Each wing of our drone carries a boom with a lift rotor at each end. I need the piece that joins boom to wing. Datum: wing leading edge (y aft) and chord plane (z up), in mm.

- Wing tubes across the span: 27 diameter at (83, 12.5), ending here from inboard, with a loose joiner inside that must stop here too; 18 at (115, 9.5), passing through; 14 at (195, 8.5), one ending from each side.
- Boom socket: 25 diameter, y 44 to 309, z -14, slit underneath for 36 at each end. It must close on the two 22 mm arms. Its pin holes are underneath, at y 100 and 214. Cables enter its top from y 127 to 185.
- Wing: 283 chord, 14% thick, 3.6% camber at 40% of the chord, 1.1 skins; the lower skins end at this piece. So do four 1.5 mm shear webs from inboard, at y 50, 101, 173.5 and 221.

Each rotor lifts 65 N, at y -308 and y 546. It flies at 20 m/s. Two per aircraft, 120 a year.

One piece has to be rib, clamp and fairing at once, with bores in two directions. I sinter it in PA12.

The front rotor puts 65 x 0.352 = 23 Nm into the socket's mouth. A full-length bore of 265 mm spreads it, and a rib 42 mm wide passes it to all three tubes.

A 3 mm web in the middle closes the 27 and 14 mm bores, so tubes and joiner stop there. The 18 mm bore goes through. Everything is symmetrical about that web, so one part serves both wings.

Under each socket end a 2 mm slit and a pair of lugs, 16 mm across, take an M3 clamp screw 18 mm below the boom's axis. Two 10 mm bosses hold inserts for the pin screws.

The piece itself forms a strip of the wing's underside 33 mm wide, which leaves a 4.5 mm ledge on each side for the lower skins. A flared slot leads the cables down, and windows in the upper part save weight.

The part in build123d (millimetres):

```python
"""Boom saddle. A broad rib on all three spars, with the boom's fairing, and under it a slit clamp and a pin's boss for each arm."""

import math
from dataclasses import dataclass
from build123d import *

BOND = 0.1  # glue line, and half of each open seam
SEAM = 0.09  # half of a glued seam between formed shells
PLY = 3
SIDES = (1, -1)
CHORD = 283
JOINT_X = 574
TIP_X = 1494
LE_SWEEP, LE_CURVE, TE_CURVE = 46, 82, 43  # how far the outer panel's edges close in toward the tip
WING_THICK, WING_CAMBER = 0.14, 0.036  # four-digit section
SKIN = 1.1
DRAWN_THIN = 0.09  # the share that a tapered upper skin loses where it is drawn deepest
RIB_INSET = SKIN + 2 * SEAM
MAIN_SPAR, OUTER_SPAR, REAR_SPAR = (83, 12.5), (115, 9.5), (195, 8.5)  # y, z
MAIN_SLEEVE_D, OUTER_SLEEVE_D, REAR_SLEEVE_D = 27, 18, 14
INNER_WEB_Y, WEB_T = (50, 101, 173.5, 221), 1.5  # shear webs, which keep the skins from buckling up to 3.8 g
BOOM_Z = -14
BOOM_D = 22
FAIRING = [(16, 12.6, -1.4), (50, 15, 2), (120, 15, 7), (190, 15, 12.5), (230, 15, 13.5), (270, 15, 10), (309, 14, 1)]  # y, radius, crest
SADDLE_HALF, BAND_HALF, SADDLE_WEB = 21, 16.5, 3
FAIRING_BLEND = (21, 20)  # into the trailing edge: half width, length
SOCKET_D = 25
SOCKET_Y = (44, 309)
SOCKET_SLOT_Y = (127, 185)
SOCKET_SLOT_W = 14
ARM_END_Y = (118, 196)
ARM_PIN_IN = 18
SOCKET_SLIT, SOCKET_CLAMP_IN = (2, 36), 12  # width, length; the clamp screw's distance from the socket's end
CLAMP_AT = (61, -18)
CLAMP_W = 16
PIN_AT = (19, 46)
CLAMP_LUG_Z = -23.5
INSERT_D = 4
CUT = Mode.SUBTRACT
UP = (Align.CENTER, Align.CENTER, Align.MIN)


def slab(x, y, z, mode=Mode.ADD):
    """A block between two values on each axis."""
    with Locations((min(x), min(y), min(z))):
        Box(*(abs(b - a) for a, b in (x, y, z)), align=Align.MIN, mode=mode)


def rod(d, start, end, mode=Mode.ADD):
    """A cylinder from one point to another."""
    way = Vector(end) - Vector(start)
    with Locations(Plane(origin=start, z_dir=way)):
        Cylinder(d / 2, way.length, align=UP, mode=mode)


def bore(d, start, end):
    rod(d, start, end, CUT)


def curve(points):
    return Edge.make_spline([Vector(p) for p in points], parameters=list(range(len(points))))


def closed(*runs):
    """Curves through runs of points, each tied to the next by a straight edge unless they meet."""
    edges = []
    for run, following in zip(runs, runs[1:] + runs[:1]):
        edges.append(curve(run))
        if (Vector(run[-1]) - Vector(following[0])).length > 1e-6:
            edges.append(Edge.make_line(run[-1], following[0]))
    return Wire(edges)


def steps(a, b, count):
    return [a + (b - a) * k / count for k in range(count + 1)]


def faired(rows):
    """The natural cubic through rows, as a function of their first column."""
    at = [r[0] for r in rows]
    bend = [[0.0] * len(rows[0]) for _ in rows]
    for _ in range(40):
        for i in range(1, len(rows) - 1):
            a, b = at[i] - at[i - 1], at[i + 1] - at[i]
            bend[i] = [(6 * ((n - v) / b - (v - p) / a) - a * bp - b * bn) / (2 * (a + b))
                       for p, v, n, bp, bn in zip(rows[i - 1], rows[i], rows[i + 1], bend[i - 1], bend[i + 1])]

    def row(y):
        i = sum(y > knot for knot in at[1:-1])
        h = at[i + 1] - at[i]
        t = (y - at[i]) / h
        return [(1 - t) * p + t * n + h * h / 6 * (((1 - t) ** 3 - 1 + t) * bp + (t ** 3 - t) * bn)
                for p, n, bp, bn in zip(rows[i], rows[i + 1], bend[i], bend[i + 1])][1:]
    return row


def crest(u):
    """1 where a section is thickest, falling to 0 toward both edges."""
    return math.exp(-((abs(u) - 0.58) / 0.15) ** 2)


@dataclass(frozen=True)
class Foil:
    """A four-digit aerofoil with a blunt trailing edge, in (y, z)."""
    le: float
    te: float
    thick: float
    camber: float = 0
    edge: float = 0.6

    def point(self, u, inset=0):
        """u runs from -1 at the lower trailing edge, through 0 at the nose, to 1."""
        if inset:
            way = (self.point(u + 1e-4) - self.point(u - 1e-4)).normalized()
            return self.point(u) + Vector(way.Y, -way.X) * inset
        s, chord = u * u, self.te - self.le
        half = 5 * self.thick * chord * (0.2969 * abs(u) - 0.126 * s - 0.3516 * s ** 2 + 0.2843 * s ** 3 - 0.1036 * s ** 4) + self.edge * s
        arch = self.camber * chord * (1 - ((s - 0.4) / (0.4 if s < 0.4 else 0.6)) ** 2)
        return Vector(self.le + chord * s, arch + math.copysign(half, u))

    def u(self, y):
        return math.sqrt((y - self.le) / (self.te - self.le))

    def height(self, y, side=1, inset=0):
        return self.point(side * self.u(y), inset).Y

    def middle(self, y):
        return (self.height(y) + self.height(y, -1)) / 2

    def depth(self, y):
        return self.height(y) - self.height(y, -1)

    def slope(self, y, side=1):
        return math.degrees(math.atan(self.height(y + 0.5, side) - self.height(y - 0.5, side)))

    def outline(self, inset=0, end=None, relief=0):
        """From the upper rear end round the nose to the lower one; relief is room for glue at the crests."""
        last = self.u(end or self.te)
        points = [self.point(u, inset + relief * crest(u)) for u in steps(last, -last, 28)]
        return [((end or self.te) if k in (0, 28) else p.X, p.Y) for k, p in enumerate(points)]

    def section(self, x, inset=0, end=None):
        return closed([(x, y, z) for y, z in self.outline(inset, end)])

    def face(self, inset=0, end=None, relief=0):
        return Face(closed(self.outline(inset, end, relief)[::-1]))

    def nose(self, inset, lap):
        """Round the leading edge, as far as lap behind it."""
        last = self.u(self.le + lap)
        return [tuple(self.point(u, inset))[:2] for u in steps(last, -last, 8)]

    def half(self, x, side, inset=0):
        """One skin's line, from the seam at the nose to the trailing edge."""
        thin = DRAWN_THIN if side > 0 and x > JOINT_X + PLY else 0
        between = [self.point(side * u, inset * (1 - thin * crest(u))) for u in steps(0, 1, 16)[1:-1]]
        return [(x, self.le + inset, side * SEAM), *((x, p.X, p.Y) for p in between), (x, self.te, side * (self.edge - inset))]


def wing_foil(x=0):
    s = max(x - JOINT_X, 0) / (TIP_X - JOINT_X)
    return Foil(LE_SWEEP * s + LE_CURVE * s ** 5.5, CHORD - TE_CURVE * s * s, WING_THICK, WING_CAMBER, SKIN + SEAM)


MAIN_HOLE, OUTER_HOLE = (MAIN_SPAR, MAIN_SLEEVE_D + 2 * BOND), (OUTER_SPAR, OUTER_SLEEVE_D + 2 * BOND)
REAR_HOLE = (REAR_SPAR, REAR_SLEEVE_D + 2 * BOND)


def fairing_section(y):
    radius, top = faired(FAIRING)(y)
    flank = [(radius * math.cos(a), y, BOOM_Z + math.sin(a) * (top - BOOM_Z if a > 0 else radius)) for a in steps(-math.pi / 2, math.pi / 2, 12)]
    return closed(flank, [(-x, y, z) for x, y, z in flank[::-1]])


SOCKET_CLAMP_Y = (SOCKET_Y[0] + SOCKET_CLAMP_IN, SOCKET_Y[1] - SOCKET_CLAMP_IN)
ARM_PIN_Y = (ARM_END_Y[0] - ARM_PIN_IN, ARM_END_Y[1] + ARM_PIN_IN)


def point(place, x=0, y=0, z=0):
    return (place * Pos(x, y, z)).position


def way(place, x=0, y=0, z=0):
    return point(place, x, y, z) - point(place)


foil = wing_foil()
band = Face(closed([(y, z) for _, y, z in foil.half(0, -1)], [(CHORD, -SEAM), (0, -SEAM)]))
with BuildPart() as saddle:
    extrude(Plane.YZ * foil.face(RIB_INSET, CHORD - 22), amount=SADDLE_HALF, both=True)
    extrude(Plane.YZ * band, amount=BAND_HALF, both=True)
    add(Solid.make_loft([fairing_section(y) for y in steps(FAIRING[0][0], FAIRING[-1][0], 12)]))
    with BuildSketch() as blend:
        (half, length), edge = FAIRING_BLEND, CHORD + 2 * BOND
        with BuildLine():
            ThreePointArc((half, edge), (half - 8.5, edge + 6), (6, edge + length))
            Polyline((6, edge + length), (0, edge + length), (0, edge), (half, edge))
        make_face()
        mirror(about=Plane.YZ)
    extrude(amount=foil.edge, both=True)
    for clamp_y, pin_y in zip(SOCKET_CLAMP_Y, ARM_PIN_Y):
        slab((-CLAMP_W / 2, CLAMP_W / 2), (clamp_y - 7, clamp_y + 7), (BOOM_Z + CLAMP_LUG_Z, BOOM_Z - 8))
        rod(10, (0, pin_y, BOOM_Z), (0, pin_y, BOOM_Z - PIN_AT[0]))
    with BuildSketch(Plane.YZ) as windows:
        add(foil.face(RIB_INSET + 2, 230))
        with Locations((0, 1)):
            Rectangle(600, 40, align=(Align.CENTER, Align.MAX), mode=CUT)
        with Locations(((MAIN_SPAR[0] + OUTER_SPAR[0]) / 2 - 2, 0)):
            Rectangle(60, 80, mode=CUT)
        with Locations((REAR_SPAR[0] - 10, 0)):
            Rectangle(80, 80, align=(Align.MIN, Align.CENTER), mode=CUT)
    extrude(amount=SADDLE_HALF + 1, both=True, mode=CUT)
    for y in INNER_WEB_Y[::2]:  # posts in the windows, on which two shear webs end
        for side in SIDES:
            slab((side * (SADDLE_HALF - PLY), side * SADDLE_HALF), (y - WEB_T, y + WEB_T), (0, foil.height(y) - RIB_INSET - 1))
    bore(BOOM_D + 0.4, (0, -5, BOOM_Z), (0, SOCKET_Y[0], BOOM_Z))
    bore(SOCKET_D + 2 * BOND, (0, SOCKET_Y[0], BOOM_Z), (0, SOCKET_Y[1] + 1, BOOM_Z))
    with BuildSketch(Plane.XZ.offset(-SOCKET_SLOT_Y[1])):  # the looms' way down, with a flared mouth
        flank = [(SOCKET_SLOT_W / 2, BOOM_Z), (SOCKET_SLOT_W / 2, -3), (SOCKET_SLOT_W + 1, 2)]
        Polygon(*flank, *((-x, z) for x, z in flank[::-1]), align=None)
    extrude(amount=SOCKET_SLOT_Y[1] - SOCKET_SLOT_Y[0], mode=CUT)
    bore(OUTER_HOLE[1], (-30, *OUTER_SPAR), (30, *OUTER_SPAR))
    for at, d in (MAIN_HOLE, REAR_HOLE):
        for side in SIDES:
            bore(d, (side * SADDLE_WEB / 2, *at), (side * 30, *at))
    for clamp_y, pin_y, slit in zip(SOCKET_CLAMP_Y, ARM_PIN_Y, ((0, SOCKET_Y[0] + SOCKET_SLIT[1]), (SOCKET_Y[1] - SOCKET_SLIT[1], SOCKET_Y[1] + 1))):
        slab((-SOCKET_SLIT[0] / 2, SOCKET_SLIT[0] / 2), slit, (BOOM_Z, BOOM_Z - 30), CUT)
        bore(3.4, (-CLAMP_W, clamp_y, BOOM_Z + CLAMP_AT[1]), (CLAMP_W, clamp_y, BOOM_Z + CLAMP_AT[1]))
        bore(INSERT_D, (0, pin_y, BOOM_Z), (0, pin_y, BOOM_Z - PIN_AT[0]))

result = saddle.part
```
